This side of a 25 kg satellite slides in a dispenser on its edges; launch 20 g. Two a satellite, one turned half round; eight a year. Datum: outer face's centre, x up, y along, z out (mm).
Dispenser rails: edges x±113.15, 8.5 wide, R1; upper y±227, lower y±221.5 plus M5 plungers (x−108.9,z−4.25).
End plates: y±221.5, M3 x±17,±87.5, z−7.15.
Ribs: seat z−17, y±108,±215.5; M3 x±95, 3 mm dowels x±102.
Payload plate: seat z−12, y±98; M4 x±20,±78, 4 mm dowels x±45.
Covers: M2.5 z−12.15, y±28,±110,±147,±192,±215.5.
Wing hinges: M2.5 x93,98, y±116,±190.
Tie boards 15×42, sunk 7, pulling 200 N: (0,141),(0,−75); from each centre, M2.5 (4.25,±3.5),(−3.25,±17), plug ⌀8.6 (3.5,12). Flap's, (−45,139), turned 90°.
Flap hinge, 80 long, (−45,218.7), sunk 2: M2.5 x−82,−8, y214.2,219.2; flap 70 wide, shut down to y130.7.
Side panel: M2.5 (98,−90),(98,−33),(98,62),(−98,±38),(0,−214).
Wing posts: M3 (−98,±114),(−98,±192),(0,−148),(98,33).
Torquer: M3 (0,−123),(0,−203).
Wing switch: M5 (0,80).
Leads: 12 mm (0,10); 6 mm (−45,200),(97.5,85).
Handling: M3, upper edge, z−4.25, y−165,−90,−15,60,135.

Both rails of a side come from one plate of 7075, so no joint lies between them. It is milled from both faces and hard anodised, because the rails slide. Sideways at 20 g, 4,900 N on two rail faces, each flat over 7.5 mm, is about 0.7 MPa, which the alloy hardly notices.

Metal stays where something is fixed. The long edges are 22 mm high and 17 mm deep, which gives the ribs their seat. Cross posts are 12 mm deep for the payload plate. Between them the wall is a 5 mm web, with windows of 8 mm corner radius.

The wing ties pull near the middle, so a spine 24 mm wide and 12 mm deep runs through those two bays. It keeps 5 mm of metal under the boards, which are sunk 7 mm. Behind the flap the web stays whole, but the recess leaves it only 3 mm thick.

One piece serves both sides. The price is a flap recess and one tie pocket that lie idle in the second frame. Each frame also has idle holes: the payload plate takes only y98 or y−98, and the middle ribs only the y108 of the other sign.

CAD program (CadQuery, mm):

```python
"""Side frame. One side of the body with two rails: x is the body's height, z = 0 the rail plane."""

import cadquery as cq

PITCH = {2: 0.4, 2.5: 0.45, 3: 0.5, 4: 0.7, 5: 0.8}
CLEAR = {2: 2.4, 2.5: 2.9, 3: 3.4, 4: 4.5, 5: 5.5}
COUNTERBORE = {3: 6, 4: 8, 5: 10}
SLIP = 0.02


def square(xs, ys):
    return [(x, y) for x in xs for y in ys]


def both(*values):
    return [s * v for v in values for s in (-1, 1)]


def about(centre, points):
    return [(centre[0] + x, centre[1] + y) for x, y in points]


HALF = 226.3 / 2  # 16U dispenser rails, CubeSat Design Specification
RAIL_END = 454 / 2
RAIL, RAIL_EDGE = 8.5, 1  # contact face and edge radius of the same standard
END = 221.5  # where the end plates seat
BEAM_DEEP, BEAM_HIGH = 17, 22
POST_DEEP, END_POST, MID_POST, WEB = 12, 12, 16, 5
STATION, MID_RIB = 98, 108  # payload plate and middle ribs
WEB_STRIP, WEB_RIM, POCKET_R, WINDOW_R = 12, 11, 6, 8
RIB_THICK = 12
END_RIB = END - RIB_THICK / 2
RIB_SCREW, RIB_DOWEL, RIB_SCREW_SUNK = 95, 102, 7  # two heights above the middle, and the depth of the screws' counterbores
END_SCREW, END_SCREW_ALONG = 106, both(17, 87.5)
EDGE_SCREW = 101
EDGE_SCREW_ALONG = both(28, 110, 147, 192, END_RIB)
HANDLING_HOLES = [-165 + 75 * k for k in range(5)]  # in the upper rails, plugged for flight
RAIL_MIDDLE = HALF - RAIL / 2
SWITCH_POCKET, SWITCH_POCKET_AT = (6, 10, 15.5), 203  # room for a rail switch's lead
LEAD_HOLE = 6
SIDE_LEAD = (0, 10)
SIDE_SCREWS = [(98, -90), (98, -33), (98, 62), (-98, -38), (-98, 38), (0, -214)]
SIDE_POSTS, CORNER_POSTS = [(-98, -114), (-98, 114), (0, -148), (98, 33)], square([-98], both(192))
POSTS = SIDE_POSTS + CORNER_POSTS
WING_SWITCH, WING_SWITCH_POCKET, WING_SWITCH_SUNK = (0, 80), (12, 12, 4), 2.5  # so that the stowed wing meets only its plunger
HINGE_HIGH = 97.5
HINGE_ALONG = 153
HINGE_SCREWS = square([-4.5, 0.5], both(37))
WING_LEAD_ALONG = 85
TIES = square([-3.25], (141, -75))  # on the side frame, where the bare strips of side panel and stowed wing overlap
FLAP_HINGE = (-45, 218.7)
FLAP_SUNK, FLAP_RECESS = 2, (82, 95)  # flap and hinge lie so much deeper, clear of the stowed right wing
FLAP_TIE = 83
FLAP_RELEASE = (FLAP_HINGE[0], FLAP_HINGE[1] - FLAP_TIE)
FLAP_LEAD = (FLAP_HINGE[0], 200)
RELEASE_ASIDE = 3.25
RELEASE_POCKET, RELEASE_SUNK, RELEASE_BOSS = (16, 43, 2.2), 7, (21, 46, 4)
RELEASE_SOCKET, RELEASE_SOCKET_HOLE = (6.75, 12, 90), 8.6
BOLLARDS = square([0], both(17))
ANCHOR_SCREWS = square([7.5], both(3.5))
TORQUER_HOLES = square(both(40), [0])
Y_TORQUER = (0, -163)
PLATE_SCREWS, PLATE_DOWELS = both(20, 78), both(45)


def turned(points):
    return [(-y, x) for x, y in points]


def at_releases(points):
    """The points of a release, at each of its seats."""
    return [p for tie in TIES for p in about(tie, points)] + about(FLAP_RELEASE, turned(points))


def bore(plane, points, *steps):
    """Holes that go down from the points of a plane: a diameter and a depth for each step."""
    holes = cq.Workplane(plane)
    for d, deep in steps:
        holes = holes.union(cq.Workplane(plane).pushPoints(points).circle(d / 2).extrude(-deep))
    return holes


def tap(plane, points, m, deep):
    return bore(plane, points, (m, deep), (m - PITCH[m], deep + 3 * PITCH[m]))


def ream(plane, points, d, deep):
    return bore(plane, points, (d, deep), (round(d, 1) - 0.2, deep + 0.8))


def slab(wide, long, corner, z0, z1, at=((0, 0),)):
    block = (
        cq.Workplane("XY", origin=(0, 0, z0))
        .pushPoints(at)
        .box(wide, long, z1 - z0, centered=(True, True, False))
    )
    return block.edges("|Z").fillet(corner) if corner else block


RIB_ENDS = square(both(RIB_SCREW), both(MID_RIB, END_RIB))
FLAP_HINGE_SCREWS = about(FLAP_HINGE, turned(HINGE_SCREWS))
WING_HINGE_SCREWS = [p for y in both(HINGE_ALONG) for p in about((HINGE_HIGH, y), HINGE_SCREWS)]
TIE_POCKETS, FLAP_POCKET = about((RELEASE_ASIDE, 0), TIES), about((0, RELEASE_ASIDE), [FLAP_RELEASE])
Y_TORQUER_SCREWS = about(Y_TORQUER, turned(TORQUER_HOLES))

inner = HALF - BEAM_HIGH
bays = [(-END + END_POST, -STATION - MID_POST / 2), (-STATION + MID_POST / 2, STATION - MID_POST / 2), (STATION + MID_POST / 2, END - END_POST)]

frame = (
    slab(2 * HALF, 2 * END, 0, -BEAM_DEEP, 0)
    .union(slab(RAIL, 2 * RAIL_END, 0, -RAIL, 0, [(RAIL_MIDDLE, 0)]))
    .edges("|Z")
    .filter(lambda e: abs(e.Center().x - HALF + RAIL) < 0.01 and abs(abs(e.Center().y) - END) < 0.01)
    .fillet(2.2)
    .edges("|Y and >Z")
    .filter(lambda e: abs(e.Center().x) > HALF - 0.01)
    .fillet(RAIL_EDGE)
    .cut(slab(2 * inner, 2 * RAIL_END, 0, -BEAM_DEEP, -POST_DEEP))
)
for a, b in bays:
    across = [(2 * inner, 0)] if (a, b) == bays[0] else [(inner - WEB_STRIP, x) for x in both((inner + WEB_STRIP) / 2)]  # a spine carries the wing's ties
    for wide, x in across:
        frame = frame.cut(slab(wide, b - a, POCKET_R, -POST_DEEP, -WEB, [(x, (a + b) / 2)]))
frame = frame.union(slab(RELEASE_BOSS[1], RELEASE_BOSS[0], RELEASE_BOSS[2], -POST_DEEP, -WEB, FLAP_POCKET))
wide = inner - WEB_RIM - WEB_STRIP
for a, b in (bays[0], (bays[1][0], 0), (0, bays[1][1]), bays[2]):
    sides = [1] if (a, b) == bays[2] else [-1, 1]  # the web stays whole behind the flap
    windows = [(s * (WEB_STRIP + wide / 2), (a + b) / 2) for s in sides]
    frame = frame.cut(slab(wide, b - a - 2 * WEB_RIM, WINDOW_R, -WEB, 0, windows))
frame = (
    frame
    .cut(slab(FLAP_RECESS[0], FLAP_RECESS[1] + 2 * WINDOW_R, WINDOW_R, -FLAP_SUNK, 0, [(FLAP_HINGE[0], END - FLAP_RECESS[1] / 2 + WINDOW_R)]))
    .cut(slab(*RELEASE_POCKET, -RELEASE_SUNK, 0, TIE_POCKETS))
    .cut(slab(RELEASE_POCKET[1], RELEASE_POCKET[0], RELEASE_POCKET[2], -RELEASE_SUNK, 0, FLAP_POCKET))
    .cut(slab(*SWITCH_POCKET[:2], 2.5, -BEAM_DEEP, SWITCH_POCKET[2] - BEAM_DEEP, square([-RAIL_MIDDLE + 0.4], both(SWITCH_POCKET_AT))))
)

# ribs and payload plate
underside = cq.Plane((0, 0, -BEAM_DEEP), (1, 0, 0), (0, 0, -1))
frame = (
    frame
    .cut(bore("XY", RIB_ENDS, (COUNTERBORE[3], RIB_SCREW_SUNK), (CLEAR[3], BEAM_DEEP)))
    .cut(ream(underside, square(both(RIB_DOWEL), both(MID_RIB, END_RIB)), 3 + SLIP, 5))
    .cut(bore("XY", square(PLATE_SCREWS, both(STATION)), (COUNTERBORE[4], 4.5), (CLEAR[4], POST_DEEP)))
    .cut(bore("XY", square(PLATE_DOWELS, both(STATION)), (4 + SLIP, POST_DEEP)))
)

# what sits on the outside and on the web
flap_floor = cq.Plane((0, 0, -FLAP_SUNK), (1, 0, 0), (0, 0, 1))
frame = (
    frame
    .cut(tap("XY", WING_HINGE_SCREWS + SIDE_SCREWS, 2.5, 5.5))
    .cut(tap(flap_floor, FLAP_HINGE_SCREWS, 2.5, 5.5))
    .cut(tap("XY", [p for p in POSTS if p[0]], 3, 5.5))
    .cut(bore("XY", [p for p in POSTS if not p[0]] + Y_TORQUER_SCREWS, (3, POST_DEEP)))
    .cut(bore("XY", at_releases(ANCHOR_SCREWS + BOLLARDS), (2.5, POST_DEEP)))
    .cut(bore("XY", at_releases([RELEASE_SOCKET[:2]]), (RELEASE_SOCKET_HOLE, POST_DEEP)))
    .cut(slab(*WING_SWITCH_POCKET, -WING_SWITCH_SUNK, 0, [WING_SWITCH]))
    .cut(bore("XY", [WING_SWITCH], (5, POST_DEEP)))
    .cut(bore("XY", [SIDE_LEAD], (2 * LEAD_HOLE, POST_DEEP)))
    .cut(bore("XY", [FLAP_LEAD, (HINGE_HIGH, WING_LEAD_ALONG)], (LEAD_HOLE, BEAM_DEEP)))
)

# edges: covers, end plates, handling frame and rail switches
for s in (-1, 1):
    edge = cq.Plane((s * HALF, 0, EDGE_SCREW - HALF), (0, 1, 0), (s, 0, 0))
    end = cq.Plane((0, s * END, END_SCREW - HALF), (1, 0, 0), (0, s, 0))
    rail_end = cq.Plane((-RAIL_MIDDLE, s * END, -RAIL / 2), (1, 0, 0), (0, s, 0))
    frame = (
        frame
        .cut(tap(edge, [(y, 0) for y in EDGE_SCREW_ALONG], 2.5, 6))
        .cut(tap(end, [(x, 0) for x in END_SCREW_ALONG], 3, 8))
        .cut(bore(rail_end, [(0, 0)], (5, END - SWITCH_POCKET_AT - 2.5)))
    )
rail_side = cq.Plane((HALF, 0, -RAIL / 2), (0, 1, 0), (1, 0, 0))
frame = frame.cut(tap(rail_side, [(y, 0) for y in HANDLING_HOLES], 3, 5))

result = frame
```
